A 350 mm wide, 2 mm thick belt brings packs to a packing arm, and needs a flat surface to slide on that is also the backbone of the conveyor. Its two 70 mm drums are 2,120 mm apart; the tail drum moves 12 mm in and 32 mm out to tension the belt. Lengths are from the head drum's axis. The drums' side plates, 404 mm apart over their outer faces, have M6 threads 15 mm above and below the axes, 65 and 115 mm from the head drum and 115 and 175 mm from the tail drum. Legs are screwed on from outside at 230 and 1,890 mm, each with two M6 screws 38 mm apart and 15 mm below the axes. Seen from the head drum, a trough for leads is screwed to the left side with M4 screws at 340, 820, 1,300 and 1,780 mm, 27 mm below the axes, and a photocell's bracket to the right side with two M5 screws at 1,035 mm, 9 mm above and 11 mm below the axes. The drums' flange bearings, outside the side plates, reach 45 mm from the axes. Up to 30 kg of packs lie on it. 60 a year.

A sheet with both sides bent down gives the belt its table and the conveyor its beam in one piece. I use 3 mm aluminium 5052-H32, laser-cut with all its holes and then bent.

It is 410 mm wide over the sides, so the side plates fit inside. The top lies 35 mm above the drum axes, level with the drums. The sides are 72 mm deep and end level with the underside of the returning belt, which they screen. Over the 1,660 mm between the legs, 30 kg sag the sides by about 0.4 mm. Between the sides the 3 mm sheet dips by about 1 mm more, and the belt follows it.

The bed is 2,014 mm long. It starts 47 mm from the head drum's axis and stops 59 mm short of the tail drum's. With the tail drum 12 mm in, both gaps are equal, and the bed clears the bearings' flanges by 2 mm.

The tail plates' screws sit in 50.6 x 6.6 mm slots, which give the 44 mm of travel. Pressed-in nuts take the screws of the legs (M6), the trough (M4) and the photocell's bracket (M5), because 3 mm is thin for threads. The 6.6 mm hole at 810 mm in the right side is a spare.

The part in CadQuery (millimetres):

```python
"""Slider bed. x runs from the belt's middle, y along the belt toward the tail drum, z up from the floor; the head drum's axis is at y = -885, z = 800."""

import cadquery as cq

CLEAR = {3: 3.4, 4: 4.5, 5: 5.5, 6: 6.6, 8: 9, 10: 11}
CLINCH = {3: (4.2, 6.3, 1.5), 4: (5.4, 7.9, 2), 5: (6.4, 8.7, 2), 6: (8.7, 11, 4)}  # shank, body, height


def grid(us, vs):
    return [(u, v) for u in us for v in vs]


def both(size, middle=0):
    return (middle - size, middle + size)


EYE_BRACKET_SCREWS = (-43, -63)
PACK_EYE = (150, 852)
BED_HALF = 205
BED_THICK = 3
BED_BEND = 4
DRUM_D = 70
DRUM_Z = 800
DRUM_Y = (-885, 1235)
BED_TOP, BED_BOTTOM, BED_SHORT, BED_SPARE_HOLE = DRUM_Z + DRUM_D / 2, 763, (47, 59), (-75, 778)
PLATE_SCREWS = grid((65, 115, 175), both(15))
HEAD_SCREWS, TAIL_SCREWS = PLATE_SCREWS[:4], PLATE_SCREWS[2:]
TAKE_UP_TRAVEL = (-12, 32)  # of the tail drum, from where the belt is stretched by 0.3 per cent
TROUGH_Z = (766, 782, 812)
TROUGH_SCREWS = grid((-545, -65, 415, 895), [TROUGH_Z[0] + 7])
BELT_LEG_Y = (-655, 1005)
HANGER_SLOTS = both(19)
HANGER_SCREW_Z = 785


def holes(d, spots, depth, both=False):
    """Cutters along x from the belt's middle, at (y, z) spots."""
    return cq.Workplane("YZ").pushPoints(spots).circle(d / 2).extrude(depth, both=both)


def shifted(spots, u, v):
    return [(a + u, b + v) for a, b in spots]


BED_Y = (DRUM_Y[0] + BED_SHORT[0], DRUM_Y[1] - BED_SHORT[1])
HEAD_SPOTS = [(DRUM_Y[0] + y, DRUM_Z + z) for y, z in HEAD_SCREWS]
TAIL_SPOTS = [(DRUM_Y[1] - y, DRUM_Z + z) for y, z in TAIL_SCREWS]
HANGER_SPOTS = [(y + dy, HANGER_SCREW_Z) for y in BELT_LEG_Y for dy in HANGER_SLOTS]


def block(half, top, r):
    """A block as long as the bed, its two upper long edges rounded."""
    return (
        cq.Workplane("XY", origin=(0, BED_Y[0], BED_BOTTOM))
        .box(2 * half, BED_Y[1] - BED_Y[0], top - BED_BOTTOM, centered=(True, False, False))
        .edges("|Y and >Z")
        .fillet(r)
    )


back, out = TAKE_UP_TRAVEL
take_up_slots = (
    cq.Workplane("YZ")
    .pushPoints(shifted(TAIL_SPOTS, (back + out) / 2, 0))
    .slot2D(out - back + CLEAR[6], CLEAR[6])
    .extrude(BED_HALF, both=True)
)

bed = (
    block(BED_HALF, BED_TOP, BED_BEND + BED_THICK)
    .cut(block(BED_HALF - BED_THICK, BED_TOP - BED_THICK, BED_BEND))
    .cut(holes(CLEAR[6], HEAD_SPOTS, BED_HALF, both=True))
    .cut(take_up_slots)
    .cut(holes(CLINCH[4][0], TROUGH_SCREWS, -BED_HALF))
    .cut(holes(CLINCH[6][0], HANGER_SPOTS, BED_HALF, both=True))
    .cut(holes(CLEAR[6], [BED_SPARE_HOLE], BED_HALF))
    .cut(holes(CLINCH[5][0], [(PACK_EYE[0], PACK_EYE[1] + dz) for dz in EYE_BRACKET_SCREWS], BED_HALF))
)

result = bed
```
